Please design the turning face of a robot joint, to which the customer's link bolts. Heights are mm forward from the gear's front face; angles run anticlockwise as seen from the gear.

- Link: sixteen M5 on PCD 100 from 0°, passing on into the gear; 4 mm dowel at 101.25° on the same circle; ring-shaped spigot 80, 3 high. Peak torque 229 N m.
- Gear: outside 110, pilot bore 85 × 2 deep, and M4 threads behind it on PCD 100 at 56.25° and every 90°. Moving parts come to −2.5, but only to −7 inside 50 diameter.
- Cable tube: seat 25 with an O-ring in the tube's own groove, shoulder at −6, M24 × 1 end with a flat 11.2 from the axis, and a nut 27 across flats and 3 high that must stay below the link's face. The tube runs in its own light bearing and may lie 0.05 out of line.

Grease must stay in. Quantity: 1,000 a year.

The link's screws clamp the rim between link and gear, so torque passes straight through it: 229 / 0.05 / 16 = 286 N per screw, held by friction. A rim 4 mm thick in 6061-T6 is enough to clamp, and every seat can be turned.

The middle does a different job. It carries the tube, whose own bearing must not be forced. A recess 3.5 mm deep centres the link, hides the nut, and leaves a web of only 2.3 mm that can flex if the tube is out of line.

A hub 32 mm across gives the tube a 25 mm seat, 4.5 mm long, and ends 1 mm short of the gear's moving parts. Ahead of the seat, a D-shaped hole 2 mm thick takes the flatted thread and sets the tube's angle.

Four countersunk M4 screws hold the plate when the link is off. An O-ring groove in the rear face, inside the screw circle, keeps the grease in at the gear's face; the tube's own O-ring does so in the seat.

The model, in build123d:

```python
"""Output plate. The face for the moving link, whose screws pass on into the gear.

Its thin web lets the tube follow its own bearing: 0.05 out of line put 45 N on that. With the tube's nut
and four screws out it comes off, and the gear can be greased or changed while the tube stays.

z points to the rear, and the gear's front face is at z = -43: a height in the brief is -43 - z"""

from math import cos, radians, sin
from build123d import *

EDGE, LEAD = 0.3, 0.5  # broken edge, lead-in chamfer
PAIRED = 0.01
CLEAR = {2: 2.4, 2.5: 2.7, 3: 3.4, 4: 4.5, 5: 5.5}
SUNK_HEAD, SUNK_BELOW = 2.24, 0.1  # ISO 10642: head in diameters, and its depth under the face
DOWEL_D = 4
DIAGONALS = [45 + 90 * k for k in range(4)]
OUTPUT_D, OUTPUT_PCD, OUTPUT_HOLES = 110, 100, 16  # mates with the moving link: 16 x M5 on PCD 100
OUTPUT_ANGLES = [k * 360 / OUTPUT_HOLES for k in range(OUTPUT_HOLES)]
PLATE_SCREW_ANGLES = [a + 180 / OUTPUT_HOLES for a in DIAGONALS]
SPLINE_Z = -34
SPLINE_T = 9
PLATE_Z, PLATE_T = SPLINE_Z - SPLINE_T, 4
FRONT_Z = PLATE_Z - PLATE_T
PLATE_PILOT_D, PLATE_PILOT_H, PLATE_HUB_D, PLATE_HUB_Z = 85, 1.8, 32, -37
RECESS_D, RECESS_DEPTH, INDEX_ANGLE = 80, 3.5, 90 + 180 / OUTPUT_HOLES  # the link centres in 80 H7, and one dowel hole 4 H7 clocks it
RECESS_Z = FRONT_Z + RECESS_DEPTH
TUBE_SEAT_D = 25
TUBE_THREAD = 24
TUBE_FLAT = 11.2
KEY_PLAY = 0.1
KEY_T = 2
CORD_DEPTH = 1.15
CORD_SLOT = 2
PLATE_ORING = 87
UP = (Align.CENTER, Align.CENTER, Align.MIN)
DOWN = (Align.CENTER, Align.CENTER, Align.MAX)


def polar(r, angle):
    return r * cos(radians(angle)), r * sin(radians(angle))


def circle_of(pcd, angles, turn=0):
    return [polar(pcd / 2, a + turn) for a in angles]


def level(z, down=False):
    """A work plane across the axis; holes go into it from above, or from below."""
    return Plane((0, 0, z), (1, 0, 0), (0, 0, -1 if down else 1))


def chamfered(corners):
    """(diameter, z) points of a turned outline; a third number chamfers that corner."""
    points = []
    for k, (d, z, *size) in enumerate(corners):
        if not size:
            points.append((d, z))
            continue
        for other in (corners[k - 1], corners[(k + 1) % len(corners)]):
            way = Vector((other[0] - d) / 2, other[1] - z).normalized() * size[0]
            points.append((d + 2 * way.X, z + way.Y))
    return points


def half_section(corners):
    with BuildSketch(Plane.XZ) as section:
        with BuildLine():
            Polyline([(d / 2, z) for d, z in chamfered(corners)], close=True)
        make_face()
    return section.sketch


def ring_section(bore, outside, z0, z1):
    return half_section([(bore, z0), (outside, z0), (outside, z1), (bore, z1)])


def drill(points, z, d, depth):
    """Holes from station z, toward the front if depth is positive."""
    with Locations([(x, y, z) for x, y in points]):
        Cylinder(d / 2, abs(depth), align=DOWN if depth > 0 else UP, mode=Mode.SUBTRACT)


def sink_diameter(m):
    return SUNK_HEAD * m + 2 * SUNK_BELOW


def countersink(points, z, m, depth):
    """Clearance holes for ISO 10642 screws that come from the front."""
    drill(points, z, CLEAR[m], -depth)
    with Locations([(x, y, z) for x, y in points]):
        Cone(sink_diameter(m) / 2, CLEAR[m] / 2, (sink_diameter(m) - CLEAR[m]) / 2, align=UP, mode=Mode.SUBTRACT)


OUTPUT_BOLTS = circle_of(OUTPUT_PCD, OUTPUT_ANGLES)
PLATE_SCREWS = circle_of(OUTPUT_PCD, PLATE_SCREW_ANGLES)
INDEX_HOLE = circle_of(OUTPUT_PCD, [INDEX_ANGLE])
KEY_Z, WEB_Z, KEY_PILOT_D = RECESS_Z + KEY_T, PLATE_Z + PLATE_PILOT_H, TUBE_THREAD - 2
PLATE = [
    (TUBE_SEAT_D, PLATE_HUB_Z, LEAD), (PLATE_HUB_D, PLATE_HUB_Z, LEAD), (PLATE_HUB_D, WEB_Z), (PLATE_PILOT_D - PAIRED, WEB_Z, LEAD),
    (PLATE_PILOT_D - PAIRED, PLATE_Z), (OUTPUT_D, PLATE_Z, EDGE), (OUTPUT_D, FRONT_Z, LEAD), (RECESS_D, FRONT_Z, LEAD), (RECESS_D, RECESS_Z),
    (KEY_PILOT_D, RECESS_Z), (KEY_PILOT_D, KEY_Z), (TUBE_SEAT_D, KEY_Z)]


def d_hole():
    with BuildSketch() as hole:
        Circle(TUBE_THREAD / 2 + KEY_PLAY)
        with Locations((TUBE_FLAT + KEY_PLAY / 2, 0)):
            Rectangle(TUBE_THREAD, TUBE_THREAD, align=(Align.MIN, Align.CENTER), mode=Mode.SUBTRACT)
        fillet(hole.vertices().filter_by(lambda v: abs(v.Y) > 1), 3)
    return hole.sketch


with BuildPart() as plate:
    revolve(half_section(PLATE), Axis.Z)
    revolve(ring_section(PLATE_ORING, PLATE_ORING + 2 * CORD_SLOT, PLATE_Z - CORD_DEPTH, PLATE_Z), Axis.Z, mode=Mode.SUBTRACT)
    with BuildSketch(level(RECESS_Z)):
        add(d_hole())
    extrude(amount=KEY_T, mode=Mode.SUBTRACT)
    drill(OUTPUT_BOLTS, PLATE_Z, CLEAR[5], PLATE_T)
    drill(INDEX_HOLE, PLATE_Z, DOWEL_D, PLATE_T)
    countersink(PLATE_SCREWS, FRONT_Z, 4, PLATE_T)

result = plate.part
```
